One side of a spraying drone's landing gear lies in a single plane. The datum is midway between its two leg sockets, x forward and y up in that plane. The leg axes start at x 302 and −302, y 0; the front leg runs straight down and the rear one rakes back 30.4°. Each socket stops the leg 16 mm from its start and grips it to 52 mm in front and 65 mm behind. Cross-brace clamps, 44 mm long, sit 168 mm down the front leg and 134 mm down the rear; a sensor is strapped 228 mm down the front. Two 50 mm rubber sleeves touch the ground, centred at (188, −452) and (−345, −346.5). A hard landing puts 690 N on each, acting upward, square to the line through them. The ground is uneven and wet. The drone has two, so 4,000 are made a year.

Two legs and two soles in one plane can be a single bent tube, with no welds to weaken it. I choose 6061, 25 × 1.5 mm, bent soft and then hardened to T6. All eight bends share a 50 mm radius, so one set of tooling makes the part.

The worst section is the bend 241 mm down the rear leg, about 103 mm behind the line of the foot's load. 690 N × 0.103 m / 614 mm³ gives 116 MPa, less than half of the yield strength.

Between the soles the tube rises 90 mm. The skid then stands on its two sleeves and does not rock on a hump between them. The legs stay straight where sockets, clamps and sensor grip them.

Water can run down inside the legs, so a 5 mm hole drains the underside of each sole, just beside its sleeve.

The model, in build123d:

```python
"""Skid."""

import math
from build123d import *

FRAME_HEIGHT, FRAME_PITCH = 455, 11
CORNER_X = 302
CORNER_H = 80
LEG_HOLES = 5
SKID_D, SKID_WALL, SKID_BEND, SKID_LEAN = 25, 1.5, 50, 11
SLEEVE_WALL = 3.5
RAKE = {1: 0, -1: math.degrees(math.atan(math.tan(math.radians(360 / LEG_HOLES)) * math.sin(math.radians(SKID_LEAN))))}
LEG_L = {1: 365, -1: 241}
SOLE_X, RIDGE_X, RIDGE_RISE = (-430, -280, 116, 280), (-187, 50), 90
SKID_DRAIN, SKID_DRAIN_X = 5, (-313, 156)  # under each sole, for water that runs down the legs
SOCKET_STOP = 16
CUT = Mode.SUBTRACT
sin, cos, tan = (lambda a, f=f: f(math.radians(a)) for f in (math.sin, math.cos, math.tan))


def aim(origin, way, across=None):
    return Location(Plane(origin=origin, x_dir=across, z_dir=way))


def post(d, z0, z1, draft=0.0):
    """A round boss or pin that is d across at z0 and narrows by its draft toward z1."""
    place, high = Plane((0, 0, z0), z_dir=(0, 0, z1 - z0)), abs(z1 - z0)
    return Solid.make_cone(d / 2, d / 2 - high * tan(draft), high, place) if draft else Solid.make_cylinder(d / 2, high, place)


def sole(x):
    """Height in the skid's plane at which its tube stands on a foot sleeve."""
    above = SKID_D / 2 + SLEEVE_WALL - FRAME_HEIGHT - x * sin(FRAME_PITCH) + CORNER_H / 2 * cos(FRAME_PITCH)
    return above / (cos(SKID_LEAN) * cos(FRAME_PITCH))


def down_leg(end, distance):
    return end * (CORNER_X + distance * sin(RAKE[end])), -distance * cos(RAKE[end])


SKID = [down_leg(-1, SOCKET_STOP), down_leg(-1, LEG_L[-1]), *((x, sole(x)) for x in SOLE_X[:2]), *((x, sole(x) + RIDGE_RISE) for x in RIDGE_X),
        *((x, sole(x)) for x in SOLE_X[2:]), down_leg(1, LEG_L[1]), down_leg(1, SOCKET_STOP)]
SKID_DRAINS = [aim((x, sole(x), 0), (sole(0) - sole(1), 1, 0)) * Pos(0, 0, -SKID_D / 2) for x in SKID_DRAIN_X]

with BuildPart() as part:
    with BuildLine() as path:
        FilletPolyline(*SKID, radius=SKID_BEND)
    with BuildSketch(Plane(SKID[0], z_dir=Vector(SKID[1]) - SKID[0])):
        Circle(SKID_D / 2)
        Circle(SKID_D / 2 - SKID_WALL, mode=CUT)
    sweep(path=path.wire())
    with Locations(*SKID_DRAINS):
        add(post(SKID_DRAIN, -1, SKID_D / 2), mode=CUT)

result = part.part
```
